This is the lit push button by which a server is switched on, 100,000 a year. Behind a 2 mm thick bezel with a 9.8 mm square window lies a 1 mm panel with an 11.6 × 11 mm hole; measured from the bezel's back face, the tip of a tactile switch (1.6 N, 0.25 mm travel, body 6 mm square) is 7 mm behind and its circuit board, with the LEDs, 12 mm behind. The button has to work the switch, return with it, stay captive, and keep a hard knock from crushing it.

The LEDs sit on the board behind, so the button is moulded in clear polycarbonate and acts as its own lamp window.

The cap is 9.4 mm square and stands 0.7 mm proud of the bezel, with a shallow dish for the finger. An 11.2 × 10.6 mm flange behind the bezel keeps it captive and moves in the panel's hole. The cap is hollow, with walls of about 1.4 mm, so that they do not sink as they cool. The solid stem, 2.4 mm thick under a roof of 1.1 mm, can still leave a slight sink mark in the middle of the dish.

A 2.4 mm stem carries a soft rubber pad on its tip, which ends 0.15 mm before the switch. That play keeps the switch unloaded at rest. The switch works after about 0.5 mm: the play, its own 0.25 mm, and the 0.1 mm or so that the pad gives at 1.6 N. The switch's own dome pushes the button back, so there is no spring.

Two legs, above and below the switch body, reach the board after 0.68 mm and take a knock. With a hard stem they would have to land right after the switch's travel, say 0.03 mm past it, which is finer than moulding and soldering hold. With a spread of ±0.1 mm, some legs would land 0.07 mm before the switch has made its travel, and that server might not switch on; others would land 0.13 mm after it, and the switch would take the knock.

So the stem's tip gives. The pad is 1 mm thick, 2 mm across and 60 Shore A, punched from self-adhesive polyurethane sheet. The sheet's thickness adds its own ±0.1 mm, which makes the spread about ±0.14 mm in all (√(0.1² + 0.1²)). The legs land 0.18 mm after the switch has worked, so the switch still works first. By then the pad is squeezed by 0.28 mm and passes on about 7 N; at the end of the spread it is 0.42 mm and about 15 N, which the switch's data sheet must allow. Trimming the leg length in the tool sets only the average, and the pad's force is only calculated, so the protection is to be tested. The model below is the moulding alone, without the pad.

CAD program (OpenSCAD, mm):

```openscad
// Power button, face up. z = 0 is the bezel's back face, against which the flange rests; FACE (that same face), STEP_Y (the bezel's front)
// and FRONT_BOARD_Y are depths from the server's front. The stem reaches the switch through a pad, and two legs take a knock to the board.

$fn = 96;
eps = 0.01;

T = 1;  // chassis sheet
DRAFT = 1;  // draft of mouldings
FACE = 20;
STEP_Y = 18;
POWER_W = 9.4;
POWER_PLAY = 0.15;
SWITCH_TRAVEL = 0.25;
OVERTRAVEL = 0.28;  // the overtravel squeezes the pad
PAD_T = 1;  // rubber pad stuck to the stem's tip, not drawn
POWER_STROKE = POWER_PLAY + SWITCH_TRAVEL;
FRONT_BOARD_Y = 32;

reach = FRONT_BOARD_Y - FACE - POWER_STROKE - OVERTRAVEL;
face = FACE - STEP_Y + 0.7;
stem_length = FRONT_BOARD_Y - FACE - 5 - POWER_PLAY - PAD_T + face - 1.2;

// Block with rounded corners, w x h at z = 0; its walls run on below that by "below"
module rounded(w, h, r, height, taper = 0, below = 0) {
    hull()
        for (x = [-1, 1], y = [-1, 1])
            translate([x * (w / 2 - r), y * (h / 2 - r), -below])
                cylinder(
                    h = height + below,
                    r1 = r + below * tan(taper),
                    r2 = r - height * tan(taper)
                );
}

module cap() {
    rounded(POWER_W, POWER_W, 0.9, face, taper = DRAFT, below = eps);
}

module flange() {
    translate([0, 0, -T])
        rounded(POWER_W + 1.8, POWER_W + 1.2, 0.5, T);
}

module pocket() {
    translate([0, 0, -T])
        rounded(6.6, 6.6, 0.5, face - 0.3, taper = DRAFT, below = eps);
}

// These narrow downwards
module dish() {
    depth = 0.2;
    translate([0, 0, face - depth])
        cylinder(
            h = depth + eps,
            r1 = 6.5 / 2 - depth * tan(60),
            r2 = 6.5 / 2 + eps * tan(60)
        );
}

module stem() {
    translate([0, 0, face - 1.2 - stem_length])
        cylinder(
            h = stem_length,
            r1 = 2.4 / 2 - stem_length * tan(DRAFT),
            r2 = 2.4 / 2
        );
}

module legs() {
    size = [3, 1.6];
    root = size + 2 * eps * tan(DRAFT) * [1, 1];  // inside the flange
    tip = size - 2 * (reach - T) * tan(DRAFT) * [1, 1];
    for (y = [-4.3, 4.3])
        translate([0, y, -T + eps])
            mirror([0, 0, 1])
                linear_extrude(height = reach - T + eps, scale = [tip[0] / root[0], tip[1] / root[1]])
                    square(root, center = true);
}

union() {
    difference() {
        union() {
            cap();
            flange();
        }
        pocket();
        dish();
    }
    stem();
    legs();
}
```
